When the operator changes film, a gate on the carriage folds outward through 90 degrees. It needs a rest to lie on when open.

All sizes are from the hinge axis. The base plate's top is 12 mm below it, and the plate's edge is 22 mm outward. The hinge barrel has a radius of 10 mm. The gate is 235 mm wide. Open, its underside is level and 10 mm above the axis. Hinge lugs stand just beyond both ends of the gate.

The gate's own weight gives 18 N m. Someone may also lean on its far edge, 520 mm out, with 200 N. It is used several times a shift, for 40 machines a year.

Leaning adds 200 N x 0.52 m = 104 N m to the gate's 18. The rest sits close to the hinge, about 17 mm out, so it feels 122 / 0.017 = 7.2 kN. It should be solid and press on the gate over a long line.

A mild steel flat bar does this, 10 mm thick, 22 mm high and 235 mm long, welded on edge to the base. The height comes from the geometry: 12 mm up to the axis and 10 more to the open gate. The bar runs the full width of the gate, so the pressure is only about 3 MPa.

Its thickness fills the space there is. The inner face lies 12 mm from the axis, 2 mm clear of the hinge barrel, and the outer face is flush with the base's edge. It is sawn from bar and needs no holes.

The part in CadQuery (millimetres):

```python
"""Gate sill, lying along z, with its section centred on the origin.

x points to the hinge and y down; the hinge axis is parallel to z at x = 17, y = -1.
"""

import cadquery as cq

BASE_Z = 532
PLATE_T = 12
FLOOR_Z = BASE_Z + PLATE_T
GATE_X = -270
GATE_Y = (-85, 150)
KNUCKLE = 20
HINGE = (GATE_X - KNUCKLE / 2, FLOOR_Z + 12)

result = (
    cq.Workplane("XY")
    .workplane(offset=GATE_Y[0])
    .rect(10, HINGE[1] + KNUCKLE / 2 - FLOOR_Z)
    .extrude(GATE_Y[1] - GATE_Y[0])
)
```
